Along each side of a vehicle's sloping front cover, something must join the cover to the hull's side wall, from inside the corner.
- Datum: y runs along the corner from the ridge, depth is measured from the cover's underside, and x from the wall's inner face.
- The cover has ⌀5.5 holes at y 190 and 350, x 8.
- The wall has ⌀5.5 holes at y 175 and 365, depth 11.
- A sloping bow plate limits the front end: y 405 at the cover, 392 at depth 20. The roof's own bar limits the other end at y 0.
- The cover weighs about 3 kg and carries no load. It comes off often, and only its outside can be reached.
- Rain and dust.
- One for each side, 400 a year; left and right should not get mixed up.

Screws arrive from two faces at right angles and no hand can hold a nut, so the part needs threads in both directions. A plain rectangular bar of aluminium 6061-T6, 16 × 20, gives them: it is sawn to length, drilled and tapped M5.

The bar offers 20 mm of thread to the cover screws and 16 to the side screws. An M5 × 12 screw uses 9 or 10 mm of it, about two diameters, which suits threads in aluminium. The two directions are offset by 15 along the bar, so 10 mm of metal stays between the holes.

All holes go right through, and the cover's lie in the middle of the 16 mm width. The same bar therefore fits left and right. It can also be screwed on upside down, though: the side holes are 11 from its top face and 9 from its bottom, so it would then lie 2 mm below the cover. So the top face gets a centre-punch mark when the bar is drilled, ⌀2 and 1 deep at y 100, and the marked face goes up. The mark lies in the middle of the width too, and shows from above while the cover is off. The bar runs from y 12 to 385 and supports most of the cover's edge. At its lower front corner it ends 7 short of the bow plate.

CAD program (OpenSCAD, mm):

```openscad
// Bonnet cleat. y runs from the ridge; x = 0 is the middle of the bar, 8 from the wall's inner face; z = 0 is its top face, under the cover, and depth is -z.

$fn = 96;
eps = 0.01;

CLEAT_WIDTH = 16;
CLEAT_DEPTH = 20;
CLEAT_SCREW_DEPTH = 11;
start = 12;
end = 385;
cover_screws = [190, 350];
side_screws = [175, 365];
MARK_AT = 100;
MARK_D = 2;  // a centre-punch mark: this face goes up, under the cover

difference() {
    translate([-CLEAT_WIDTH / 2, start, -CLEAT_DEPTH])
        cube([CLEAT_WIDTH, end - start, CLEAT_DEPTH]);

    for (along = cover_screws)
        translate([0, along, -CLEAT_DEPTH - eps])
            cylinder(h = CLEAT_DEPTH + 2 * eps, d = 5);

    for (along = side_screws)
        translate([0, along, -CLEAT_SCREW_DEPTH])
            rotate([0, 90, 0])
                cylinder(h = CLEAT_WIDTH + 2 * eps, d = 5, center = true);

    translate([0, MARK_AT, 0])
        cylinder(h = MARK_D, r1 = 0, r2 = MARK_D, center = true);  // its lower half is the mark
}
```
